This lever carries the printed thumb of a motorized hand on its gear wheel. One per hand, 10 a year.

The datum is the wheel's axis and its flat front face. Angles start at the line along which the lever runs into the thumb, and run counterclockwise as seen from in front of that face.
- Wheel: the face has a plain rim of 11.25 mm radius, with a round nose 10.47 mm across standing out of it. M3 threads lie at 8.25 mm radius, at 108°, 228° and 348°. From 115° to 301° bevel teeth stand 1.4 mm out of the face, from 11.8 mm radius outward.
- Thumb: its root is bored to 11.6 mm radius, and a lip reaches in to 11.1 mm radius, 2.85 mm in front of the wheel's face. Along the lever's line a pocket cuts through the lip, level with the wheel's face, 5.1 mm deep, 10.4 mm wide and 25.9 mm long from the axis, to be filled with epoxy. M2 inserts sit at 14.6 and 22.6 mm.

Drive torque is 1.6 Nm at peak. The worst load is a 30 N sideways knock at the thumb's tip, 60 mm along the lever's line and 40 mm off it. Dry indoor air.

The sideways knock decides this part. Just outside the wheel's rim the lever is only 2.65 mm thick, since one step at 12.3 mm radius keeps the disc and the fillets beside the tab under the thumb's lip, and 10 mm wide. There it takes 30 N x 48 mm = 1.4 Nm of bending and 30 N x 40 mm = 1.2 Nm of twist, together about 160 MPa. 7075-T6 yields near 500 MPa, which leaves a factor of three for a blow. I mill it from plate.

The disc matches the rim at 11.25 mm radius, and its 10.5 mm bore centres it on the nose. The three M3 screws are countersunk: their 5.5 mm heads just fit between bore and rim. At 1.65 mm high they can stand 0.4 mm proud of the 5.5 mm countersinks, but they end at 11 mm radius, short of the lip.

From 12.3 mm outward the tab is 4.15 mm thick, to give the epoxy deeper side walls to bear on. It ends at 25.7 mm with rounded corners, and has two countersunk M2 holes. A 1.3 mm fillet eases the corner between disc and tab.

The part in CadQuery (millimetres):

```python
"""Thumb lever."""

import math
import cadquery as cq

CLEAR = {1.6: 1.8, 2: 2.2, 2.5: 2.7, 3: 3.2}
FLAT_HEAD = {1.6: (3, 0.96), 2: (3.8, 1.2), 3: (5.5, 1.65)}     # ISO 7046: across, high
WHEEL_FACE = -6.65
NOSE_D = 10.5
ROOT_R = 11.25                          # the wheel's plain rim and the lever's disc
LEVER_SCREW_R, LEVER_SCREW_FIRST = (NOSE_D / 2 + ROOT_R) / 2, 20
WHEEL_CLOCKS = (202.5, 202.5, 155)      # where the middle of each wheel's teeth points in the hand, the thumb's last; same zero as the tab's -53
THUMB_TAB = (-53, 10)
TAB_END, TAB_RISE, TAB_STEP_R, TAB_CORNER, TAB_SCREWS = 25.7, 1.5, 12.3, 2.5, (14.6, 22.6)
LEVER_FACE = -4
LEVER_FILLET = 1.3
LEVER_T = LEVER_FACE - WHEEL_FACE


def polar(r, angle):
    return r * math.cos(math.radians(angle)), r * math.sin(math.radians(angle))


LEVER_SCREW_ANGLES = [LEVER_SCREW_FIRST + 120 * k for k in range(3)]


def lever_screw_angles(tab, clock):
    return [clock + angle - tab[0] for angle in LEVER_SCREW_ANGLES]


def in_root_corner(edge):
    c = edge.Center()
    return abs(math.hypot(c.x, c.y) - ROOT_R) < 0.01 and c.x > 0


tab = THUMB_TAB
clock = WHEEL_CLOCKS[2]
bore = NOSE_D

tab_body = (
    cq.Workplane("XY")
    .box(TAB_END, tab[1], LEVER_T + TAB_RISE, centered=(False, True, False))
    .edges("|Z and >X")
    .fillet(TAB_CORNER)
)

lever = (
    cq.Workplane("XY")
    .circle(ROOT_R)
    .extrude(LEVER_T + TAB_RISE)
    .union(tab_body)
    .edges("|Z")
    .filter(in_root_corner)
    .fillet(LEVER_FILLET)
)

step = cq.Workplane("XY", origin=(0, 0, LEVER_T)).circle(TAB_STEP_R).extrude(TAB_RISE)

lever = (
    lever.cut(step)
    .copyWorkplane(cq.Workplane("XY", origin=(0, 0, LEVER_T)))
    .pushPoints([(0, 0)])
    .hole(bore)
    .pushPoints([polar(LEVER_SCREW_R, angle) for angle in lever_screw_angles(tab, clock)])
    .cskHole(CLEAR[3], FLAT_HEAD[3][0], 90)
    .copyWorkplane(cq.Workplane("XY", origin=(0, 0, LEVER_T + TAB_RISE)))
    .pushPoints([(x, 0) for x in TAB_SCREWS])
    .cskHole(CLEAR[2], FLAT_HEAD[2][0], 90)
)

result = lever
```
